Cool a camera's image processor, which gives off 12 W on a flat circuit board.

Take the chip's centre on the board's upper face as datum, with x along the air stream:
- The chip is 27 x 27 mm and 2.5 mm high.
- A soft thermal pad, 24 x 24 x 1 mm, lies on it and should be squeezed by a quarter.
- Two M2.5 screws come up through the board at (−13, +17) and (+13, −17).
- A duct surrounds the space. It leaves 41 mm in width, 25 mm in height, and in length 22 mm ahead of the chip's centre and 28 mm behind it.
- A 40 mm fan draws room air through along x.

The chip's solder joints must not carry the screws' clamping force. We need 4,000 a year.

Air flows one way and everything that matters lies in the cross-section, so this is an extruded profile in 6063, sawn to 40 mm. Only two threads are added.

Two rails, each 6 mm wide, stand on the board beside the chip. They take the screws' force and set the height: the roof between them is at 3.25 mm, which leaves 0.75 mm over the chip for the 1 mm pad. They are 28 mm apart, so the chip has 0.5 mm on each side.

The base is 3 mm thick to spread the heat. Seven fins rise to 24 mm, tapering from 1.6 to 1.2 mm (1.4 mm for the outer two) so that they extrude cleanly. Their sides give 7 x 2 x 17.75 x 40 mm, about 99 cm². The 4.8 mm gaps at their roots let a small fan pull air through.

Both M2.5 holes run up through the rails and come out between fins.

The model, in FreeCAD:

```python
"""Heat sink."""

import FreeCAD as App
import Part
from FreeCAD import Vector

VENT = (4.2, 31.5)
AIR_Y = VENT[0]
PROCESSOR = (88, AIR_Y)
SINK_L, SINK_W, SINK_H, CHIP_H, CHIP_PAD_T = 40, 40, 24, 2.5, 1
SINK_ROOF = CHIP_H + 0.75 * CHIP_PAD_T  # squeezes the pad by a quarter
SINK_BASE = SINK_ROOF + 3
SINK_SCREWS = [(PROCESSOR[0] + s * 13, AIR_Y - s * 17) for s in (-1, 1)]


def shifted(points, by):
    return [(x + by[0], y + by[1]) for x, y in points]


def sink_section():
    """Seven fins on a base that bridges the processor on two rails; as (y, z) over the board."""
    half, roof = SINK_W / 2, SINK_ROOF
    corners = [(-half, 0), (6 - half, 0), (6 - half, roof), (half - 6, roof), (half - 6, 0), (half, 0)]
    for k in range(7):
        y = half - 0.8 - k * (SINK_W - 1.6) / 6
        corners += [(y + 0.8, SINK_BASE)] * (k > 0) + [(y + 0.8 - 0.2 * (k > 0), SINK_H), (y - 0.8 + 0.2 * (k < 6), SINK_H)] + [(y - 0.8, SINK_BASE)] * (k < 6)
    return corners


SINK_HOLES = shifted(SINK_SCREWS, (-PROCESSOR[0], -PROCESSOR[1]))

points = [Vector(-SINK_L / 2, y, z) for y, z in sink_section()]
section = Part.Face(Part.makePolygon(points + points[:1]))
sink = section.extrude(Vector(SINK_L, 0, 0))
sink = sink.cut([Part.makeCylinder(2.5 / 2, SINK_BASE, Vector(x, y, 0)) for x, y in SINK_HOLES])

result = sink
Part.show(result)
```
